In a pipetting robot, a hinged frame keeps a tip rack down in its nest. A sliding catch locks the frame's front edge, and the user works it with one gloved finger.

- Datum: the nest's flat top, midway between two fixed shoulder screws 52 mm apart.
- The screws have 4 mm shoulders, 6 mm long. Under each head a sprung washer takes 0.7 mm.
- The frame ends in a central tongue, 10 mm wide. Its top is 8 mm above the datum and its end 6.5 mm behind the line of the screws.
- The catch slides along that line, frees the tongue fully, and stays where it is left.
- Worst load: 20 N lifting the tongue.
- Room: 5.5 mm in front of the screw line, 13 mm behind, 65 mm to each side, 20 mm high.
- It meets alcohol and ultraviolet light.
- 300 a year.

Sliding on two fixed screws calls for no more than a flat bar with a hook in the middle. It is milled from acetal, which slides on the nest without grease. Plain acetal stands alcohol, but ultraviolet light slowly chalks it and makes its surface brittle, so the stock is a black, UV-stabilised grade. Its carbon black stops the light in a thin skin, and it is milled like the plain one.

The bar is 78 × 10 mm and 5.3 mm thick. With the 0.7 mm washer that fills the 6 mm shoulder, so the washers press lightly and their drag holds the catch at either end.

Two slots, 18 × 4.2 mm, ride on the 4 mm shoulders and allow 14 mm of travel. The 12 mm wide hook and the 10 mm tongue part after 11 mm, so 3 mm is left over.

The hook passes 0.4 mm above the tongue and overlaps it by 4.5 mm. It is 3 mm thick: 20 N at its tip, 6 mm out, gives 20 × 6 / (12 × 3² / 6) = 6.7 MPa, about a tenth of what acetal bears.

The post under the hook stands 11.4 mm high and is what the finger pushes.

CAD program (FreeCAD, mm):

```python
"""Tip catch, milled from black, UV-stabilised acetal (POM)."""

import FreeCAD as App
import Part
from FreeCAD import Vector

CATCH_TRAVEL = 14
LID_T = 6
LID_PIN = 5
CATCH_SCREWS = (-26, 26)


def slab(x, y, z):
    """A block between two x, two y and two z."""
    return Part.makeBox(x[1] - x[0], y[1] - y[0], z[1] - z[0], Vector(x[0], y[0], z[0]))


def slot(x, length, width, height):
    """A round-ended slot along x, centred on x, from z = 0 up."""
    r = width / 2
    x0 = x - length / 2 + r
    x1 = x + length / 2 - r
    wire = Part.Wire([
        Part.LineSegment(Vector(x0, -r, 0), Vector(x1, -r, 0)).toShape(),
        Part.Arc(Vector(x1, -r, 0), Vector(x1 + r, 0, 0), Vector(x1, r, 0)).toShape(),
        Part.LineSegment(Vector(x1, r, 0), Vector(x0, r, 0)).toShape(),
        Part.Arc(Vector(x0, r, 0), Vector(x0 - r, 0, 0), Vector(x0, -r, 0)).toShape(),
    ])
    return Part.Face(wire).extrude(Vector(0, 0, height))


top = LID_PIN + LID_T / 2 + 0.4
part = slab((-46, 32), (-5, 5), (0, 5.3))
part = part.multiFuse([
    slab((-6, 6), (-5, 5), (0, top + 3)),
    slab((-6, 6), (5, 11), (top, top + 3)),
]).removeSplitter()
for x in CATCH_SCREWS:
    part = part.cut(slot(x - CATCH_TRAVEL / 2, CATCH_TRAVEL + 4, 4.2, 6))

result = part
Part.show(result)
```
